- Two of these upright rods guide each sprung drive wheel of an indoor robot.
- Datum: the rod's lower seat, on a 3 mm steel hanger floor with a 6.6 mm hole. The upper seat is a 2 mm steel shelf 137 mm higher, with a 7 mm hole.
- A linear ball bearing, bought to suit the rod, runs on it over 19.5 mm of travel. It is 57 mm long.
- Above the bearing sits a coil spring of 15 mm bore, held down by a slit clamp collar whose height is set at assembly.
- At full bump a tyre presses with 405 N, 53 mm to the side of its two rods.
- Needed: 6,000 a year. Indoor dust, no water, and no regreasing in service.

Balls running on the rod call for a hard, ground surface, so I start from hardened h6 shafting and touch only its ends. The spring's 15 mm bore caps the diameter, and 12 mm is a stock size that leaves 1.5 mm all round.

Bending is mild. 405 N × 53 mm is 21.5 N·m, shared by two rods; 10.7 N·m on a section modulus of 170 mm³ gives at most 63 MPa.

The rod stays plain from end to end. The bearing and spring slide on from the top, and the collar can clamp at any height, which a groove or shoulder would prevent. Both ends are faced to 137 mm, chamfered 0.5 and tapped M6, 12 mm deep, in the soft core. That leaves 3 mm of wall round the thread, and the flat ends seat squarely on floor and shelf.

The part in OpenSCAD (millimetres):

```openscad
// Guide rod. Hardened and ground h6 shafting, tapped in its soft core.

$fn = 96;
eps = 0.01;

PITCH = 1.0;  // M6
DRILL_POINT = 140;
HANGER_Z = 36;
HANGER_T = 3;
HANGER_FLOOR = HANGER_Z + HANGER_T;
ROD_D = 12;
ROD_TAP = 12;
ROD_DRILL = 15;
SHELF_Z = 176;
ROD_L = SHELF_Z - HANGER_FLOOR;
thread = 6;
end_chamfer = 0.5;

// The room of a blind tapped hole, from z = 0 down.
module blind_thread(d, tapped, drilled) {
    core = (d - PITCH) / 2;
    point = core / tan(DRILL_POINT / 2);
    rotate_extrude()
        polygon([
            [0, eps], [d / 2, eps], [d / 2, -tapped], [core, -tapped],
            [core, -drilled], [0, -drilled - point]
        ]);
}

// A round bar standing on z = 0, chamfered at both ends.
module rod(d, length, c) {
    r = d / 2;
    rotate_extrude()
        polygon([
            [0, 0], [r - c, 0], [r, c],
            [r, length - c], [r - c, length], [0, length]
        ]);
}

difference() {
    rod(ROD_D, ROD_L, end_chamfer);
    translate([0, 0, ROD_L])
        blind_thread(thread, ROD_TAP, ROD_DRILL);
    rotate([180, 0, 0])
        blind_thread(thread, ROD_TAP, ROD_DRILL);
}
```
